A small toy robot drives on paper and table tops, and this part gives it grip. It goes over a plastic rim 5.8 wide and 13.0 across. In the middle of the rim stands a bead 13.8 across, 0.8 wide on top and 1.4 at its foot.

The axle runs 8 mm above the paper, which fixes the rolling diameter at 16. Around the wheel, fixed parts leave a radius of 8.6 and a width of 7, centred on the rim.

Each wheel carries 0.26 N and has to pass about 1.3 mN·m before it slips. Children will pick at the part with their fingers. It is fitted by hand, without glue. The robot has two wheels, and we build 200,000 robots a year.

To pass 1.3 mN·m at a radius of 8 with 0.26 N on the wheel takes a friction of about 0.6. Natural rubber on paper should give that, which a test must confirm. It also stretches over the bead and comes off its mould core without a split core.

The bore is moulded 3 % under the rim, at 12.6, so the ring holds by its own tension. A groove 0.45 deep takes the bead and keeps the ring from walking sideways. How well it resists picking fingers remains to be tested.

The tread is moulded 15.7 across, and as wide as the rim. Moulded at 16, it would grow to about 16.3 as the bore stretches from 12.6 to 13.0, and the axle would run 0.15 too high. From 15.7 it grows to the 16 that the axle's height calls for. Its shoulders are rounded by 0.6, which leaves less of an edge to pick at. The flash line lies at a shoulder, off the running surface.

The model, in CadQuery:

```python
"""Tyre, as moulded."""

import cadquery as cq

TREAD_D = 15.7  # it grows to 16 on the rim
WHEEL_W = 5.8
RIM_D = 13
TYRE_STRETCH = 0.03

middle, r = WHEEL_W / 2, RIM_D / 2 * (1 - TYRE_STRETCH)
tyre = (
    cq.Workplane("XZ")
    .polyline(
        [
            (r, 0),
            (TREAD_D / 2, 0),
            (TREAD_D / 2, WHEEL_W),
            (r, WHEEL_W),
            (r, middle + 0.75),
            (r + 0.45, middle + 0.4),
            (r + 0.45, middle - 0.4),
            (r, middle - 0.75),
        ]
    )
    .close()
    .revolve(360, (0, 0, 0), (0, 1, 0))
    .edges(cq.selectors.RadiusNthSelector(-1))
    .fillet(0.6)
)

result = tyre
```
